Two white 3 mm LEDs light up the nose of a small quadcopter. They are fixed to the lower body, while the nose belongs to an upper shell that comes straight down over them, so the LEDs can't poke through. I need a clear piece that fills each hole and lets the light out.

From the step in the hole, forward positive: the bore is 3.4 mm in front and 2.7 mm behind, the nose's outer surface is at about +0.46, and the LED's tip is at -1.0, aimed 8 degrees outward. Nothing may reach the LED as the shell comes down. The nose meets walls at flying speed. 400,000 a year.

The piece has to be clear and take knocks, so it is polycarbonate, moulded.

It is a small stepped plug. The 3.2 mm head stops against the step, so a knock cannot drive it in. A 2.6 mm stub centres it and ends 0.5 mm behind the step. That leaves 0.5 mm to the LED's tip, and the shell passes it on the way down. Head and stub are both loose in the bore, so the piece is glued in: a thin ring of light-curing acrylic on the step, set through the clear head, keeps it from falling out forward.

The head is straight for 0.5 mm, about to the nose's surface, and then rises in a 0.5 mm crown that looks like the tip of a lamp. The piece is round, so it has no wrong way to turn in assembly.

The mould parts at the shoulder and the gate is on the stub's back, off the outer face.

The part in build123d (millimetres):

```python
"""Lamp dome."""

from build123d import *

LEAD_IN = 0.3
DOME_D = 3.2
DOME_STUB_D = 2.6
DOME_STEP = 0.5
DOME_HIGH = 0.5

r, stub = DOME_D / 2, DOME_STUB_D / 2
with BuildPart() as dome:
    with BuildSketch(Plane.XZ):
        with BuildLine():
            crown = TangentArc((0, DOME_STEP + DOME_HIGH), (r - 0.02, DOME_STEP), tangent=(1, 0))
            Polyline(crown @ 1, (r, 0), (stub, 0), (stub, LEAD_IN - DOME_STEP), (stub - LEAD_IN, -DOME_STEP), (0, -DOME_STEP), crown @ 0)
        make_face()
    revolve()

result = dome.part
```
